At the tip of a welding robot, the tool flange turns in a crossed roller bearing. A ring must clamp the bearing's outer ring into an aluminium housing and also hold the seal against weld dust.

Measured forward from the bearing's front face:
- Housing: M92 × 1 inside thread from 3.5 to 11 mm; its front face is at 11 mm
- Bearing: outer ring 90 mm outside and 74.3 mm inside; the inner ring, 74.2 mm across, turns and must not be touched
- Flange: 70 mm diameter, turning
- Seal: 70 × 85 × 7 mm, flush with the housing's front face
- Tilting moment on the bearing: up to 43 N m
- The fitter removes and refits the ring several times while setting the gears behind it; the seal goes in last
- 600 a year

With only 11 mm of depth, clamping and sealing have to share one ring. The seal takes the front 7 mm in an 85 mm bore, and the remaining 4 mm forms the clamping floor. That floor has a 75 mm bore, so it bears on the outer ring and misses the inner one.

The load is small: 43 N m over about 82 mm is some 520 N. Repeated fitting matters more, so the nut is C45 steel, turned from hollow bar and phosphated. Its nose is 89.96 mm, which passes through the housing's thread before the M92 × 1 engages. Thread lock keeps the ring from working loose; it goes on at the last fitting, once the gears are set.

Four 3 mm holes for a pin spanner go through the floor on an 81 mm circle. They are open while the gears are being set, and the seal covers them afterwards, so nothing outside collects spatter.

The part in CadQuery (millimetres):

```python
"""Bearing nut. z points forward, and the bearing's front face is at z = 66."""

import cadquery as cq

LEAD_IN = 0.5
PILOT_PLAY = 0.04  # comes off a spigot's diameter
RING_FRONT = 77
A6_BEARING = 53

A6_RING, A6_BEARING_END, A6_THREAD, A6_THREAD_FROM = 90, A6_BEARING + 13, (92, 1), 69.5  # the bearing's outer ring and the nut that clamps it


def lathe(outside, inside):
    """Revolves a turned piece from its (diameter, z) points."""
    points = [(d / 2, z) for d, z in [*outside, *inside[::-1]]]
    return cq.Workplane("XZ").polyline(points).close().revolve(360, (0, 0), (0, 1))


OUTER_SEAL = (70, 85, 7)
SEAL_FLOOR = RING_FRONT - OUTER_SEAL[2]

# it holds the outer seal
nut = lathe(
    outside=[
        (A6_RING - 1, A6_BEARING_END),
        (A6_RING - PILOT_PLAY, A6_BEARING_END + 0.5),
        (A6_RING - PILOT_PLAY, A6_THREAD_FROM - 0.5),
        (A6_THREAD[0], A6_THREAD_FROM + 0.5),
        (A6_THREAD[0], RING_FRONT),
    ],
    inside=[
        (75, A6_BEARING_END),
        (75, SEAL_FLOOR),
        (OUTER_SEAL[1], SEAL_FLOOR),
        (OUTER_SEAL[1], RING_FRONT - LEAD_IN),
        (OUTER_SEAL[1] + 1, RING_FRONT),
    ],
)

# holes for a pin spanner
pin_holes = (
    cq.Workplane("XY", origin=(0, 0, A6_BEARING_END))
    .polarArray(81 / 2, 0, 360, 4)
    .circle(3 / 2)
    .extrude(SEAL_FLOOR - A6_BEARING_END)
)

result = nut.cut(pin_holes)
```
